Please design the soft outer skin for the upper half of a self-rolling dog ball. The lower half's skin is part of a 69 mm sphere, and yours continues it.

It is fixed over a rigid dome of radius 30 mm, centred on the ball, z toward the pole. The dome has a flat pad of radius 5.5 at z = 30.6, and flares to radius 31.15 at its rim, z = 2.75. Six radial ribs stand 1 mm proud of it, between 9 and 18 mm from the axis. Below z = 2.75 a hard light band of radius 32.7 must stay visible and off the floor.

Expect bites of 300 N, 1 m drops onto tiles, wet grass, and hands twisting with 3 N m. It should be quiet and kind to teeth, give grip and carry a paw mark. Keep it under 12 g. Volume is 60,000 a year.

Under 12 g rules out solid rubber: the skin fills about 23 cm³, or some 27 g at 1.15 g/cm³. Expanded TPU beads at 0.35 g/cm³ give about 8 g, and they cushion a tooth or a tile. They are steam-moulded in a closed tool.

The hollow follows the dome, its pad and its six ribs with 0.05 mm for glue. The ribs fix the cover's angle and back up the glue against twisting. That leaves about 4.4 mm of foam over the plain dome, but only 1.9 mm where the lowest grooves cross its flare. Common beads, 3 mm and more across, can't fill that, so the cover needs small ones, of 1 mm at most. The rim is rounded by 1 mm and still stands about 1.6 mm proud of the light band, so the ball rolls on foam.

Slanting grooves, 2.5 mm wide and 0.9 deep, give grip. The paw is sunk 0.8 mm within a shallow ring. Many of these undercut the pull, but they are shallow enough for the foam to flex off the tool.

The part in build123d (millimetres):

```python
"""Upper cover."""

from functools import cache
from math import acos, atan2, cos, degrees, hypot, radians, sin, sqrt
from build123d import *

BALL_R = 34.5
BAND_H = 5.5
RIM_Z = BAND_H / 2
RIM_FILLET = 1.0
GROOVE_W, GROOVE_DEPTH = 2.5, 0.9  # the foam's pebbled skin is a texture of the tool
UPPER_GROOVES = [
    ((12, 21), (15.5, 16.5), (18.5, 12)),
    ((19, 35), (27.5, 26), (33.5, 14)),
    ((23, 52.5), (41, 37), (50, 16.5)),
    ((39, 63.5), (56, 44), (63.5, 20)),
    ((69, 62), (74, 42), (77, 20)),
]
CROWN_DIMPLES = [((19, 64), (21.5, 65), (24, 66)), ((-8, 73), (-5, 74), (-2, 75)), ((-56, 64.5), (-58, 65.5), (-60, 66.5)), ((-81, 56), (-82, 57), (-83, 58))]
LOWER_START = -16
LOWER_GROOVES = [
    (-83, (-9, -26), (-20, -36)),
    (-66, (-9, -26), (-20, -36)),
    (-49, (-9, -26), (-20, -36)),
    (-32, (-10, -27), (-22, -39)),
    (-15, (-11, -31), (-24, -45)),
    (0.5, (-9, -32), (-20, -48)),
    (17, (-7, -29), (-12.5, -42)),
    (39, (-7, -25.5), (-15, -35.5)),
    (58, (-12, -34), (-29, -49.5)),
    (77, (-12, -33), (-27, -47)),
]
PAW_AT, PAW_TURN = (-29, 35), 32  # longitude and latitude; its lean to the right
PAW_RING_R, PAW_RING_W, PAW_RING_DEPTH, PAW_DEPTH, PAW_EDGE = 12.9, 1.2, 0.5, 0.8, 0.25
PAW_SHIFT = 1.3  # of the paw within its ring
PAW_TOES = [(2.9, 5.1, 4.1, 5.8, 4), (6.5, 0.2, 3.8, 5.3, 24)]  # across, along, width, length, splay
PAW_PAD = [(0, 0.8), (1.9, 0.0), (3.1, -2.0), (4.9, -3.7), (5.6, -5.6), (4.6, -7.3), (2.4, -7.5), (0, -7.0)]  # right half
LINER_R, LINER_WALL = 30, 2.2
GLUE = 0.05  # bond line
NECK_BORE = 26.2
LEDGE_Z, LEDGE_R = -4.6, 31.5  # lower half only: the ledge that bears the light band
SKIRT_R, SKIRT_KNEE = 31.15, (30.7, 7.6)
LAP_TOP = 5.0
KEYS, KEY_FROM, KEY_TO, KEY_W, KEY_H = 6, 9, 18, 1.3, 1.0  # ribs that key each cover
POLE_PAD_R, POLE_PAD_Z = 5.5, 30.6  # the flat pad at the dome's pole


def on_ball(longitude, latitude, r=BALL_R):
    a, b = radians(longitude), radians(latitude)
    return Vector(sin(a) * cos(b), -cos(a) * cos(b), sin(b)) * r


def at_height(r, z):
    """The point of a sphere's outline at height z."""
    return sqrt(r * r - z * z), z


def tangent_from(point, r):
    """Where a line from the point touches the upper part of a sphere's outline."""
    a = atan2(point[1], point[0]) + acos(r / hypot(*point))
    return r * cos(a), r * sin(a)


def round_off(sketch, r, *corners):
    """Fillets the corners of the sketch in hand that lie at these places."""
    fillet([sketch.vertices().sort_by_distance(corner)[0] for corner in corners], r)


def groove(places):
    """The round-ended, half-round groove through three places on the ball."""
    r = (GROOVE_W**2 / 4 + GROOVE_DEPTH**2) / (2 * GROOVE_DEPTH)
    path = Edge.make_three_point_arc(*(on_ball(*p, BALL_R + r - GROOVE_DEPTH) for p in places))
    ends = [Plane(path @ t, x_dir=path @ t - path.arc_center, z_dir=(path % t) * way) for t, way in ((0, -1), (1, 1))]
    axis = Axis(path.arc_center, (path @ 0 - path.arc_center).cross(path % 0))
    flank = Face.revolve(Edge.make_circle(r, ends[0]), degrees(path.length / path.radius), axis)
    quarter = Edge.make_circle(r, Plane.XZ, 0, 90)
    caps = [end * Face.revolve(quarter, 360, Axis.Z) for end in ends]
    return Solid(Shell([flank, *caps]))


def paw():
    """The paw and its ring, as the solids that are sunk into the upper cover."""
    out = on_ball(*PAW_AT, 1)
    place = Plane((0, 0, 0), x_dir=Vector(0, 0, 1).cross(out), z_dir=out).location * Rot(0, 0, -PAW_TURN)
    with BuildPart() as relief:
        with BuildSketch(Plane.XY.offset(BALL_R - 4)):
            with BuildLine():
                Spline(*[(PAW_SHIFT + x, y) for x, y in PAW_PAD + [(-x, y) for x, y in PAW_PAD[-2:0:-1]]], periodic=True)
            make_face()
            for across, along, width, length, splay in PAW_TOES:
                for hand in (-1, 1):
                    with Locations((PAW_SHIFT + hand * across, along)):
                        Ellipse(length / 2, width / 2, rotation=90 - hand * splay)
        extrude(amount=5, dir=(0, 0, 1))
        Sphere(BALL_R - PAW_DEPTH, rotation=(90, 0, 0), mode=Mode.SUBTRACT)
        with BuildSketch(Plane.XZ):
            z, r = at_height(BALL_R, PAW_RING_R)
            cord = (PAW_RING_W**2 / 4 + PAW_RING_DEPTH**2) / (2 * PAW_RING_DEPTH)
            with Locations(Vector(r, z) * (1 + (cord - PAW_RING_DEPTH) / BALL_R)):
                Circle(cord)
        revolve(axis=Axis.Z)
    return [place * solid for solid in relief.solids()]


@cache
def skin(side):
    """One half of the ball as a solid, with its pattern; side 1 is the upper half."""
    with BuildPart() as half:
        with BuildSketch(Plane.XZ) as outline:
            with BuildLine():
                rim = at_height(BALL_R, side * RIM_Z)
                Polyline((0, side * BALL_R), (0, side * RIM_Z), rim)
                RadiusArc(rim, (0, side * BALL_R), -side * BALL_R)
            make_face()
            fillet(outline.vertices().sort_by(Axis.X)[-1], RIM_FILLET)
        revolve(axis=Axis.Z)
        if side > 0:
            behind = [[(180 + hand * a, b) for a, b in g] for g in UPPER_GROOVES for hand in (-1, 1)]
            add([groove(g) for g in UPPER_GROOVES + CROWN_DIMPLES + behind], mode=Mode.SUBTRACT)
            add(paw(), mode=Mode.SUBTRACT)
            field = half.faces().filter_by(GeomType.SPHERE).filter_by(lambda f: len(f.inner_wires()) == 5)[0]
            chamfer([edge for pad in field.inner_wires() for edge in pad.edges()], PAW_EDGE)
        else:
            for turn in (0, 180):  # the back repeats the front
                add([groove([(turn + a, LOWER_START), *((turn + a + da, b) for da, b in rest)]) for a, *rest in LOWER_GROOVES], mode=Mode.SUBTRACT)
    return half.part


@cache
def liner_outside(side, grow=0.0):
    """A liner's outer form with its key ribs; grown by the bond line, it is the hollow of the cover."""
    r = LINER_R + grow
    pad = (POLE_PAD_R + grow, side * (POLE_PAD_Z + grow))
    foot = (pad[0] + 1.5, side * at_height(r, pad[0] + 1.5)[0])
    with BuildPart() as form:
        with BuildSketch(Plane.XZ) as outline:
            with BuildLine():
                if side > 0:
                    corner = (SKIRT_KNEE[0] + grow, SKIRT_KNEE[1])
                    rim = [(SKIRT_R + grow, RIM_Z), (SKIRT_R + grow - 0.05, LAP_TOP + 0.5), corner, tangent_from(corner, r)]
                else:
                    corner = (NECK_BORE + LINER_WALL + grow, LEDGE_Z - grow)
                    rim = [(LEDGE_R + grow, -RIM_Z), (LEDGE_R + grow - 0.05, LEDGE_Z - grow), corner, at_height(r, -11)]
                Polyline(foot, pad, (0, pad[1]), (0, side * RIM_Z), *rim)
                RadiusArc(rim[-1], foot, -side * r)
            make_face()
            round_off(outline, 0.8 - grow, corner, foot)
        revolve(axis=Axis.Z)
        with BuildPart(mode=Mode.PRIVATE) as keys:
            with BuildSketch(Plane.XY.offset(side * 21)):
                with PolarLocations((KEY_FROM + KEY_TO) / 2, KEYS, 30):
                    SlotOverall(KEY_TO - KEY_FROM + 2 * grow, KEY_W + 0.3 + 2 * grow)
            extrude(amount=side * 10, taper=1)
            Sphere(r + KEY_H, mode=Mode.INTERSECT)
        add(keys.part)
    return form.part


side = 1

with BuildPart() as cover:
    add(skin(side))
    add(liner_outside(side, GLUE), mode=Mode.SUBTRACT)

result = cover.part
```
